This part hangs a sander's motor under a force sensor and carries a plastic guard below. Taking the sensor's lower face as datum, it offers four M6 threads on a 50 mm circle at 45°; the motor below it on the same axis is 74 mm square and 42 mm high, with a 35 mm pilot 2.5 mm long, a 17 mm shaft out of its lower face and four M4 threads there at 33 mm radius, at 30°, 150°, 210° and 330°. The guard takes four M4 screws at that radius, at 72°, 108°, 252° and 288°; the pad presses with 80 N, up to 65 mm off the axis, and drags sideways with 64 N, 119 mm below the datum. A bonding strap against static takes an M4 screw in the frame's side. The motor must come out for service, and 300 are needed a year.

The motor has to go in with its shaft already on it, so I leave one side open. A C-shaped channel does that: an extruded length is sawn 78 mm wide, which gives both legs and the back in one piece.

The legs are 10 mm thick and 45 mm apart. Motor and pilot need 44.5 mm, so the motor slides in sideways, its shaft in an 18 mm slot, then drops into a 35 mm bore. An extruded gap this deep can be out by more than the 0.5 mm left, so the legs are extruded 1 mm full on their inner faces, which are then milled to 45 mm.

The back is 8 mm thick. At worst the pad's far edge presses 107 mm from it and friction pulls 109 mm below its top: 8.6 + 7.0 = 15.6 N m, or about 19 MPa in 78 x 8 mm. 6061-T6 carries that easily.

The M6 heads sink into the upper leg to clear the motor, and holes in the lower leg let the key reach them. Motor and guard have separate screws, so the plastic guard never carries the motor. The open corners are rounded to 16 mm.

CAD program (build123d, mm):

```python
"""Sander frame. z points up, and the sensor's lower face, the datum, lies at z = -88. The skirt is the plastic guard."""

import math
from collections import namedtuple
from functools import cache
from build123d import *

PITCH = {2: 0.4, 2.5: 0.45, 3: 0.5, 4: 0.7, 5: 0.8, 6: 1, 8: 1.25, 16: 1.5}
CLEAR = {2: 2.4, 2.5: 2.9, 3: 3.4, 4: 4.5, 5: 5.5, 6: 6.6, 8: 9, 10: 11}
COUNTERSUNK = 2.24  # head of an ISO 10642 screw, in diameters
SINK = {3: 6, 4: 7.5, 5: 9.5, 6: 11, 10: 18}
Ring = namedtuple("Ring", "m length count r start", defaults=[0])  # a circle of screws; radial ones have their heads at r
SENSOR_END = -88
FRAME_SCREW = Ring(6, 12, 4, 25, 45)
FRAME_BACK, FRAME_FRONT, FRAME_WIDTH, FRAME_PLATE, FRAME_WEB, FRAME_CORNER, FRAME_SLOT = 46, -39, 78, 10, 8, 16, 18
SIDE_SCREW_X = -19
SANDER_MOTOR_LENGTH = 42
MOTOR_PILOT = 35
MOTOR_PILOT_LENGTH = 2.5
MOTOR_FACE = SENSOR_END - FRAME_PLATE - MOTOR_PILOT_LENGTH - 0.5 - SANDER_MOTOR_LENGTH
SKIRT_TOP = MOTOR_FACE - FRAME_PLATE
SANDER_SCREW_R, SANDER_SCREW_ANGLES, SANDER_SCREW_SEAT, SKIRT_SCREW_ANGLES = 33, (30, 150, 210, 330), SKIRT_TOP + 4.5, (72, 108, 252, 288)
Holes = namedtuple("Holes", "places d depth kind above", defaults=[0])  # each place has z pointing out of the metal; a countersink starts above it
FLIP = Rot(180, 0, 0)


def polar(r, angle, z=0.0):
    return (r * math.cos(math.radians(angle)), r * math.sin(math.radians(angle)), z)


def angles(ring):
    return [ring.start + k * 360 / ring.count for k in range(ring.count)]


def facing_up(ring, z):
    return [Pos(polar(ring.r, a, z)) for a in angles(ring)]


def facing_down(ring, z):
    return [at * FLIP for at in facing_up(ring, z)]


def radial(r, angle, z):
    return Rot(0, 0, angle) * Pos(r, 0, z) * Rot(0, 90, 0)


def drilled_depth(holes):
    """How deep the drill's full diameter goes under a blind thread or a reamed seat."""
    return holes.depth + {"tap": 2.5 * PITCH.get(holes.d, 0), "ream": 1}.get(holes.kind, 0)


def pilot(holes):
    if holes.kind.startswith("tap"):
        return round(holes.d - PITCH[holes.d] + 0.001, 2 if holes.d < 3 else 1)
    return round(holes.d - (0.2 if holes.d < 13 else 0.5), 1) if holes.kind.startswith("ream") else holes.d


def sink_d(holes):
    return COUNTERSUNK * next(m for m, d in CLEAR.items() if d == holes.d)


def drill(patterns):
    """Cuts holes in the part being built. Kinds: through, sink, flat, blind, tap, tap through, ream, ream through."""
    down = (Align.CENTER, Align.CENTER, Align.MAX)
    for holes in patterns:
        with BuildPart(mode=Mode.PRIVATE) as bit:
            Cylinder(holes.d / 2, holes.depth, align=down)
            if holes.kind == "sink":
                r = sink_d(holes) / 2
                revolve(half_section([(0, holes.above), (r + holes.above, holes.above), (0, -r)]), Axis.Z)
            if holes.kind in ("tap", "ream", "blind"):
                r, depth = pilot(holes) / 2, drilled_depth(holes)
                revolve(half_section([(0, 0), (r, 0), (r, -depth), (0, -depth - 0.6 * r)]), Axis.Z)
        with Locations(*holes.places):
            add(bit.part, mode=Mode.SUBTRACT)


def sunk(seats, m, above, below):
    """Counterbores down to the screws' seats, and clearance holes under them."""
    return [Holes([at * Pos(0, 0, above) for at in seats], SINK[m], above, "flat"), Holes(seats, CLEAR[m], below, "through")]


def chamfered(section):
    """The corners (r, z) of a section; a third number chamfers that corner."""
    points = []
    for before, here, after in zip(section[-1:] + section[:-1], section, section[1:] + section[:1]):
        for other in (before, after) if len(here) > 2 else (None,):
            share = here[2] / math.dist(here[:2], other[:2]) if other else 0
            points.append(tuple(h + (o - h) * share for h, o in zip(here[:2], other or here)))
    return points


def half_section(section):
    with BuildSketch(Plane.XZ, mode=Mode.PRIVATE) as sketch:
        with BuildLine():
            Polyline(*chamfered(section), close=True)
        make_face()
    return sketch.sketch


def noted(part, **features):
    """The part, with its section and holes kept on it as data; its shape stays as it is."""
    vars(part).update(features)
    return part


def sander_screws(z, at_angles=SANDER_SCREW_ANGLES):
    return [Pos(polar(SANDER_SCREW_R, a, z)) * FLIP for a in at_angles]


SIDE_SCREW = Pos(SIDE_SCREW_X, 0, 0) * radial(FRAME_WIDTH / 2, 270, SKIRT_TOP + FRAME_PLATE / 2)  # takes a bonding strap against static


@cache
def make_sander_frame():
    """A channel round the motor; the lower leg is slotted for its shaft and bored for its pilot. Motor and skirt each have screws of their own."""
    seat = SENSOR_END - 3.5
    channel = [(FRAME_FRONT, SENSOR_END), (FRAME_FRONT, SENSOR_END - FRAME_PLATE), (FRAME_BACK - FRAME_WEB, SENSOR_END - FRAME_PLATE), (FRAME_BACK - FRAME_WEB, MOTOR_FACE),
               (FRAME_FRONT, MOTOR_FACE), (FRAME_FRONT, SKIRT_TOP), (FRAME_BACK, SKIRT_TOP), (FRAME_BACK, SENSOR_END)]
    holes = [*sunk(facing_down(FRAME_SCREW, seat), FRAME_SCREW.m, seat - SKIRT_TOP, SENSOR_END - seat),
             *sunk(sander_screws(SANDER_SCREW_SEAT), 4, SANDER_SCREW_SEAT - SKIRT_TOP, MOTOR_FACE - SANDER_SCREW_SEAT),
             Holes(sander_screws(SKIRT_TOP, SKIRT_SCREW_ANGLES), 4, FRAME_PLATE, "tap through"), Holes([SIDE_SCREW], 4, 7.5, "tap")]
    with BuildPart() as frame:
        extrude(half_section(channel), FRAME_WIDTH / 2, both=True)
        fillet(frame.edges().filter_by(Axis.Z).group_by(Axis.X)[0], FRAME_CORNER)
        with BuildSketch(Plane.XY.offset(SKIRT_TOP)):
            Circle(MOTOR_PILOT / 2)
            Rectangle(-FRAME_FRONT, FRAME_SLOT, align=(Align.MAX, Align.CENTER))
        extrude(amount=FRAME_PLATE, mode=Mode.SUBTRACT)
        drill(holes)
    return noted(frame.part, section=channel, holes=holes)


result = make_sander_frame()
```
